Two such pins, one on each side, form the elbow of a robot arm, so 1,000 are needed a year; each carries up to 18 kN through a taper roller bearing that rocks by 60° either way and must be greased from outside. Distances count from the arm's middle plane: the bearing's inner ring, 25 mm in bore, spans 32.5 to 48.75 mm, a picked shim of about 0.5 mm follows, a lip seal for a 35 mm track touches at about 54 mm, and the upper arm's ear has a 35 mm bore from 60 to 78 mm. At 78 mm the ear offers a flat floor 68 mm across with six M6 threads on a 50 mm circle, under a cap that leaves room to 90 mm, 62 mm wide beyond 85 mm.

The pin enters from outside and has to push the bearing's inner ring inwards, so I give it a flange, a 35 mm pilot and a 25 mm journal. The shoulder between the last two bears on the shim, and the shim's thickness sets the preload when the flange is screwed down.

With 18 kN at the bearing's middle, 8.6 mm from the shoulder, the journal bends at about 100 MPa. Heat-treated 42CrMo4 takes that easily. The pilot also serves as the seal's track, so it is induction hardened and ground there, with a 1 mm chamfer to lead the lip on.

The flange is 66 mm across and 5 mm thick, which leaves the screw heads their room under the cap. A 4 mm hole runs down the axis from an M6 nipple thread. A 2 mm cross hole lets the grease out at 51.75 mm, between bearing and lip.

CAD program (FreeCAD, mm):

```python
"""Elbow pin."""

import math
import FreeCAD as App
import Part
from FreeCAD import Vector

LEAD_IN = 0.5
SHIM = 0.5
CLOSE_PLAY = 0.02
PITCH = {6: 1}
CLEAR = {6: 6.6}
BEARINGS = {  # bore, outside, width, grams, kind
    "30205": (25, 52, 16.25, 150, "taper roller bearing"),
}
SEALS = {"Elbow seal": (35, 52, 7)}  # DIN 3760


def polar(r, angle):
    return r * math.cos(math.radians(angle)), r * math.sin(math.radians(angle))


def ring(r, count):
    return [polar(r, 360 * k / count) for k in range(count)]


ELBOW_SEAT_Y = 32


def turned(points):
    """Revolves a closed profile of (radius, z) points round z."""
    corners = [Vector(r, 0, z) for r, z in points]
    face = Part.Face(Part.makePolygon(corners + corners[:1]))
    return face.revolve(Vector(0, 0, 0), Vector(0, 0, 1), 360)


def drilled(x, y, top, d, depth):
    return Part.makeCylinder(d / 2, depth, Vector(x, y, top - depth))


def tapped(x, y, top, d, depth):
    """The threaded length at full diameter, with the deeper hole that is drilled before the tap."""
    pitch = PITCH[d]
    pilot_d, pilot_depth = round(d - pitch + 0.01, 1), depth + 2 * pitch
    return drilled(x, y, top, d, depth).fuse(drilled(x, y, top, pilot_d, pilot_depth))


ELBOW_PILOT, ELBOW_FLANGE, ELBOW_SCREWS = SEALS["Elbow seal"][0], (66, 78, 83), ring(25, 6)  # flange: diameter, from, to
ELBOW_BEARING_Y = ELBOW_SEAT_Y + 0.5, ELBOW_SEAT_Y + 0.5 + BEARINGS["30205"][2]


def elbow_pin():
    """Piloted through the housing's ear and screwed down by its flange; a picked shim on its shoulder preloads the bearing. z is the distance from the arm's middle."""
    (d, start, top), (inner, outer), journal, pilot_d = ELBOW_FLANGE, ELBOW_BEARING_Y, BEARINGS["30205"][0], ELBOW_PILOT - CLOSE_PLAY
    shoulder = outer + SHIM
    lip = 1  # leads the seal's lip on
    pin = turned([
        (0, inner),
        (journal / 2 - LEAD_IN, inner),
        (journal / 2, inner + LEAD_IN),
        (journal / 2, shoulder),
        (pilot_d / 2 - lip, shoulder),
        (pilot_d / 2, shoulder + lip),
        (pilot_d / 2, start),
        (d / 2, start),
        (d / 2, top - LEAD_IN),
        (d / 2 - LEAD_IN, top),
        (0, top),
    ])

    screws = [drilled(x, y, top, CLEAR[6], top - start + 0.5) for x, y in ELBOW_SCREWS]
    grease_nipple = tapped(0, 0, top, 6, 7)
    grease_way = drilled(0, 0, top - 9, 4, top - outer - 9)
    # from the grease way out through the pilot's side
    grease_outlet = Part.makeCylinder(1, pilot_d / 2 + 1, Vector(0, 0, outer + 3), Vector(1, 0, 0))

    for tool in screws + [grease_nipple, grease_way, grease_outlet]:
        pin = pin.cut(tool)
    return pin.removeSplitter()


result = elbow_pin()
Part.show(result)
```
